Under the power button of a window cleaning robot, one part passes the finger's push to a switch and brings lamp light to the button's face.

- Datum: button axis at the cover's outer face, z outward.
- Switch plunger: top at z -3.0, 0.25 mm travel, 2.6 N. It must not be preloaded or crushed.
- Cover: 4.0 mm hole on the axis; 3 mm holes over two lamps at x ±5.9; stop pegs at x ±8.5, top z 2.1.
- Return spring: 5.6 mm outside, 0.3 mm wire, stands on the cover and works at 3.0 mm length.
- Handle block above: stops the part at z 4.2, in a pocket 20.6 x 4.4 mm along x, with a 15.6 mm hole in its middle.
- Button cap: bore 12.8 mm, face from z 5.7 to 6.9, pierced by a ring of radius 4.4 mm, open from 52 to 128 degrees off x, and in its gap a radial bar with end centres at 2.3 and 4.7 mm, both 1.4 mm wide.
- 60,000 a year.

Push and light take the same path here, so one clear polycarbonate moulding does both.

A bar 19 x 4 x 1.2 mm lies in the block's pocket. It stops the button from turning or falling out, and its underside catches the light of both lamps. Above it a 12.6 mm disc is glued into the cap, with tips 1.2 mm wide that fill the symbol flush with the face.

The 3.5 mm stem ends at z -1.7, and a rubber disc 3 mm across and 1 mm thick, of 50 Shore A, is glued to its end. That leaves 0.3 mm before the switch, so tolerances don't hold it pressed. After the switch's 0.25 mm, another 0.35 mm brings the bar onto the cover's pegs, which take a hard push. With a rigid stem they would come too late: the switch has no travel left for those 0.35 mm, and would bear the whole push until it or its board gave way. The disc gives about 0.07 mm at the switch's 2.6 N and, as rubber stiffens when it is squeezed by a third, 0.35 mm at about 20 N, where the pegs take over. Switches of this kind commonly stand 30 N. The disc is a piece of its own, and the model below leaves it out.

A 6.8 mm seat carries the spring, and a 4.6 mm collar centres it from inside. The gate sits on the bar's end, where the pocket leaves 0.8 mm and no light is seen.

The model, in build123d:

```python
"""Light guide. Carries the status lamps' light to the button's face, and the finger's push to the switch.

The button's axis is z, outward; the cover's outer face lies at z = 62.
"""

import math
from build123d import *

RIB = 1.2
DRAFT, FINE_DRAFT = 1, 0.5  # degrees
LEAD_IN = 0.3  # chamfer at the stem's end
BUTTON_D = 15
BUTTON_TOP = 68.9
BUTTON_Z = 66.2
LAMP_R, LAMP_W = 4.4, 1.2  # where the light guide comes up to the button's face
STEM_D = 3.5
BAR = (19, 4, 1.2)
BUTTON_PLAY = 0.3
BUFFER_T = 1  # rubber disc glued to the stem's end, not drawn; it gives way until the bar meets the cover's pegs
RETURN_D = 5.6
RETURN_WIRE = 0.3
BOARD_T = 1.6
KEY_BOARD_Z = 52.4
SWITCH_H = 5


def lean(height, draft=DRAFT):
    return abs(height) * math.tan(math.radians(draft))


def polar(r, degrees, about=(0, 0)):
    return Vector(about) + Vector(r, 0).rotate(Axis.Z, degrees)


def rounded(w, h, r, at=(0, 0)):
    with BuildSketch() as outline:
        with Locations(at):
            RectangleRounded(w, h, r)
    return outline.sketch


def drafted(outline, z0, z1, draft=DRAFT, mode=Mode.ADD):
    """Extrudes an outline from z0 to z1; it narrows on the way by the draft."""
    body = extrude(outline, amount=abs(z1 - z0), dir=(0, 0, 1), taper=draft, mode=Mode.PRIVATE)
    add(Pos(0, 0, z0) * (body if z1 > z0 else body.mirror(Plane.XY)), mode=mode)


def slab(outline, z0, z1, mode=Mode.ADD):
    drafted(outline, z0, z1, 0, mode)


def peg(d, z0, z1, draft=FINE_DRAFT, mode=Mode.ADD):
    """A round peg from z0 to its free end at z1, where it is d across; taken away, a cored hole."""
    radii = [d / 2 + lean(z1 - z0, draft), d / 2]
    with Locations((0, 0, (z0 + z1) / 2)):
        if draft:
            Cone(*(radii if z1 > z0 else radii[::-1]), abs(z1 - z0), mode=mode)
        else:
            Cylinder(d / 2, abs(z1 - z0), mode=mode)


def lamp_shape(grow):
    """The light guide's tips: an open ring and a bar."""
    with BuildSketch() as lamp:
        SlotArc(Edge.make_three_point_arc(polar(LAMP_R, 128), (0, -LAMP_R), polar(LAMP_R, 52)), LAMP_W + 2 * grow)
        SlotCenterPoint((0, LAMP_R - 0.9), (0, LAMP_R + 0.3), LAMP_W + 2 * grow)
    return lamp.sketch


stem_end, seat = KEY_BOARD_Z + BOARD_T + SWITCH_H + BUTTON_PLAY + BUFFER_T, BUTTON_Z - BAR[2]
with BuildPart() as guide:
    peg(BUTTON_D - 2.4, BUTTON_Z, BUTTON_TOP - RIB, 0)
    slab(lamp_shape(0), BUTTON_TOP - RIB, BUTTON_TOP)
    slab(rounded(*BAR[:2], 0.5), BUTTON_Z, seat)
    peg(RETURN_D + 1.2, BUTTON_Z, seat, 0)  # the spring's seat, and the collar that centres it
    peg(RETURN_D - 2 * RETURN_WIRE - 0.4, seat, seat - 0.8, 0)
    peg(STEM_D, BUTTON_Z, stem_end)
    chamfer(guide.edges().group_by(Axis.Z)[0], LEAD_IN)

result = guide.part
```
